Please design the upper cover for the robot's tail. It hides the driver board and the tether's socket, and a fitter must reach every board plug from above once it is off. Measure from the hip axis in the middle plane, x aft, z up.

- **Legs:** inner faces 86 mm apart, with 22 mm wire openings round the hip axis.
- **Cross member:** 6 × 15 mm, centred at x = -4, with upright 3.4 mm holes at y = ±14.5.
- **Lid:** joint at z = -12. It carries the board, which reaches x = 25; plugs rise to z = -6.5. Three posts, 9 mm square, rise from it to the cross member at x = -4, y = 0 and ±14.5. Two 3 mm tail lamps shine aft at y = ±24, z = -12.
- **Tether anchor:** metal, 18 mm wide. The socket's axis meets its face at x = 33, z = -4, and the face tips 15° downward. Along the face, the head reaches 7.5 mm above that axis and 11.5 mm below. It takes pulls of 100 N, none of which may reach your part.
- **Mast:** 15.4 mm wide, rests level with its underside at z = 11.8 and presses a 5.3 × 18.5 mm switch on the member's aft face.

Thirty a year.

The cover must enclose the tether's anchor without being pulled by it. A 25 mm wide block grows from the shell and ends on the same 15° plane as the anchor's face. Inside, it clears the anchor by 1.2 mm at the sides and 0.8 mm at the top. Gaps of 0.3 mm would be too little: on their M3 screws in the cross member's 3.4 mm holes, cover and anchor can each shift 0.2 mm and also turn slightly. This moves the block's end up to 0.55 mm sideways and the anchor's head 0.35 mm, 0.9 mm together, so they would touch and a sideways pull would reach the cover. The wider gaps leave 2.3 mm of wall beside the anchor, and the block rises to z = 7 to keep 2 mm above it. The anchor's head also passes through the lid, which shares the cover's screws, so I ask the lid's designer to open its slot there to the same 20.4 mm; then the pull stays in the metal.

PA12 powder printing makes shell and block in one piece with 2 mm walls, and 30 a year need no tool. The shell reaches 29 mm aft to cover the board. The board and all its plugs stay on the lid, so they lie open when the cover lifts off. The tail lamps' 3.6 mm holes are cut in half by the joint, so the cover drops over the lamps.

Two M3 inserts take screws that come up through the cross member. On top, a cradle with a 16.5 mm floor guides the mast to the switch's window. The floor is 2.1 mm below the level mast, so the switch acts first.

The model, in FreeCAD:

```python
"""Rear housing. Lifts off and leaves all plugs open from above."""

import math
import FreeCAD as App
import Part
from FreeCAD import Vector

WALL, PLAY, LONG_PLAY = 2, 0.2, 0.5  # printed walls, their clearance, and that of pieces that span the frame
CLEAR = {2: 2.4, 2.5: 2.9, 3: 3.4, 4: 4.5, 5: 5.3}
HEAD_ROOM = {2.5: 5.2, 3: 6.2}
ANGLE_T = 3
ANGLE_OUT = 2
BAR_T, BAR_H, BAR_L = 6, 15, 106
BAR_FACE = ANGLE_OUT - ANGLE_T
BAR_OUT = BAR_FACE - BAR_T / 2
HOUSING_SCREW_Y = 14.5
LEG_IN_Y = 43
PASSAGE_D = 22
REAR_OUTLINE, REAR_SEAM = ((0, 0, 15), (-6, -15, 6), (21, -13, 8)), -12
HOUSING_Y, HOUSING_SEAT = LEG_IN_Y - LONG_PLAY, -9.5
BLOCK_W, BLOCK_OUT, BLOCK_TOP, BLOCK_LOW = 25, 33, 7, -14
SOCKET_UP = -4
SOCKET_TILT = 15  # down, so that a taut tether passes under the folded camera's lens
ANCHOR_W = 18
ANCHOR_T = 3
ANCHOR_TOP = 7.5
ANCHOR_LOW = -11.5
PIVOT_UP = 22
CARRIER_X = 20.4
SWITCH_L = 18.5
SWITCH_T = 5.3
LEVEL_UP = PIVOT_UP - CARRIER_X / 2
CRADLE_UP, CRADLE_W, CRADLE_RAMP = LEVEL_UP - 2.1, 16.5, 8  # floor
TAIL_LED_OUT, TAIL_LED_Y = 22, 24


def polar(d, angle):
    """The point at that angle on a circle of diameter d."""
    return d / 2 * math.cos(math.radians(angle)), d / 2 * math.sin(math.radians(angle))


def wrap(circles, reach, grow=0):
    """The solid band drawn round circles (x, z, radius), listed anticlockwise, that reaches that far to each side in y."""
    rounds = [(u, v, r + grow) for u, v, r in circles]
    pairs = list(zip(rounds, rounds[1:] + rounds[:1]))
    normals = [math.degrees(math.atan2(b[1] - a[1], b[0] - a[0]) - math.acos((a[2] - b[2]) / math.dist(a[:2], b[:2]))) for a, b in pairs]

    def rim(circle, angle):
        u, v = polar(2 * circle[2], angle)
        return Vector(circle[0] + u, -reach, circle[1] + v)

    edges = []
    for k, (a, b) in enumerate(pairs):
        sweep = (normals[k] - normals[k - 1]) % 360
        edges.append(Part.Arc(*[rim(a, normals[k - 1] + sweep * part) for part in (0, 0.5, 1)]).toShape())
        edges.append(Part.LineSegment(rim(a, normals[k]), rim(b, normals[k])).toShape())
    return Part.Face(Part.Wire(edges)).extrude(Vector(0, 2 * reach, 0))


def block(x, y, z):
    """The box between three pairs of limits."""
    return Part.makeBox(*[abs(p[1] - p[0]) for p in (x, y, z)], Vector(min(x), min(y), min(z)))


def post(y, z, grow=0):
    """A post round the screw at that y, between two heights."""
    out, side = (BAR_T + 3) / 2 + grow, 9 / 2 + grow
    return block((BAR_OUT - out, BAR_OUT + out), (y - side, y + side), z)


LID_POSTS_Y = (-HOUSING_SCREW_Y, 0, HOUSING_SCREW_Y)
TILTED = App.Placement(Vector(BLOCK_OUT, 0, SOCKET_UP), App.Rotation(Vector(0, 1, 0), SOCKET_TILT))  # the tether anchor in the rear housing


def tilted_block(x, y, z):
    """A block in the frame of the tether anchor."""
    return block(x, y, z).transformed(TILTED.toMatrix())


def housing_body(outline):
    """The hollow housing between two hips, with the mast's cradle and the posts that clamp the cross member."""
    skin = wrap(outline, HOUSING_Y)
    body = skin.cut(wrap(outline, HOUSING_Y - WALL, -WALL))

    posts = post(-HOUSING_SCREW_Y, (-2 * BAR_H, 2 * BAR_H)).multiFuse([
        post(HOUSING_SCREW_Y, (-2 * BAR_H, 2 * BAR_H)),
        post(0, (-1.5 * BAR_H, -BAR_H / 2)),
        block((-20, 20), (-HOUSING_SCREW_Y, HOUSING_SCREW_Y), (BAR_H / 2, 20)),
    ])
    posts = posts.common(skin)
    posts = posts.cut(block((-20, 20), (-BAR_L / 2, BAR_L / 2), (-(BAR_H - 3) / 2, (BAR_H - 3) / 2)))
    bar_half = BAR_T / 2 + PLAY
    posts = posts.cut(block((BAR_OUT - bar_half, BAR_OUT + bar_half), (-BAR_L / 2, BAR_L / 2), (-BAR_H / 2, BAR_H / 2)))
    body = body.fuse(posts)

    for y in (HOUSING_Y - WALL, -HOUSING_Y):  # passages into the legs
        body = body.cut(Part.makeCylinder(PASSAGE_D / 2, WALL, Vector(0, y, 0), Vector(0, 1, 0)))

    half = CRADLE_W / 2
    corners = [(-half, CRADLE_UP), (half, CRADLE_UP), (half + CRADLE_RAMP, CRADLE_UP + 6), (-half - CRADLE_RAMP, CRADLE_UP + 6)]
    cradle = Part.makePolygon([Vector(-20, y, z) for y, z in corners + corners[:1]])
    body = body.cut(Part.Face(cradle).extrude(Vector(40, 0, 0)))

    # window for the limit switch
    body = body.cut(block((BAR_FACE - 0.3, BAR_FACE + SWITCH_T + 0.3), (-SWITCH_L / 2 - 0.3, SWITCH_L / 2 + 0.3), (0, 20)))
    for side in (-1, 1):  # for the inserts
        body = body.cut(Part.makeCylinder(4 / 2, 3.5, Vector(BAR_OUT, side * HOUSING_SCREW_Y, BAR_H / 2)))
    for y in LID_POSTS_Y:
        seat = Vector(BAR_OUT, y, HOUSING_SEAT)
        body = body.cut(Part.makeCylinder(CLEAR[3] / 2, 10, seat))
        body = body.cut(Part.makeCylinder(HEAD_ROOM[3] / 2, 15, seat, Vector(0, 0, -1)))
    return body.removeSplitter()


def rear_body():
    """Its square block shrouds the tether's anchor; the gaps exceed the play of both pieces' screws, so that the two never touch."""
    shell, gap = housing_body(REAR_OUTLINE), ANCHOR_W / 2 + 1.2

    socket_block = block((12, 40), (-BLOCK_W / 2, BLOCK_W / 2), (BLOCK_LOW, BLOCK_TOP))
    socket_block = socket_block.makeFillet(1, [e for e in socket_block.Edges if e.BoundBox.XLength > 1])
    socket_block = socket_block.common(tilted_block((-100, 0), (-50, 50), (-50, 50)))
    socket_block = socket_block.cut(wrap(REAR_OUTLINE, BLOCK_W, -WALL / 2))
    body = shell.fuse(socket_block).removeSplitter()

    hollow = block((8, 40), (WALL - BLOCK_W / 2, BLOCK_W / 2 - WALL), (REAR_SEAM, BLOCK_TOP - WALL))
    body = body.cut(hollow.common(tilted_block((-100, -WALL), (-50, 50), (-50, 50))))
    for back, top in ((ANCHOR_T + 0.3, ANCHOR_TOP + 0.8), (2 * ANCHOR_T, 0)):  # room for the anchor's head and floor
        body = body.cut(tilted_block((-back, 1), (-gap, gap), (ANCHOR_LOW - 0.5, top)))
    for y in (-TAIL_LED_Y, TAIL_LED_Y):
        body = body.cut(Part.makeCylinder(3.6 / 2, BLOCK_OUT, Vector(TAIL_LED_OUT, y, REAR_SEAM), Vector(1, 0, 0)))
    return body.removeSplitter()


def lid_posts(grow=0):
    """The room that the lid's posts take: the middle one for its own screw, the others for the housing's."""
    return [post(y, (-2 * BAR_H, 0), grow) for y in LID_POSTS_Y]


body = rear_body()
seam = REAR_SEAM

half = body.common(block((-100, 100), (-100, 100), (seam, 100)))
for side in (-1, 1):
    half = half.cut(block((BAR_OUT - BAR_T / 2 - 0.4, PASSAGE_D / 2 - 1), (side * (HOUSING_Y - WALL), side * HOUSING_Y), (seam, 0)))
for room in lid_posts(PLAY):
    half = half.cut(room)

result = half.removeSplitter()
Part.show(result)
```
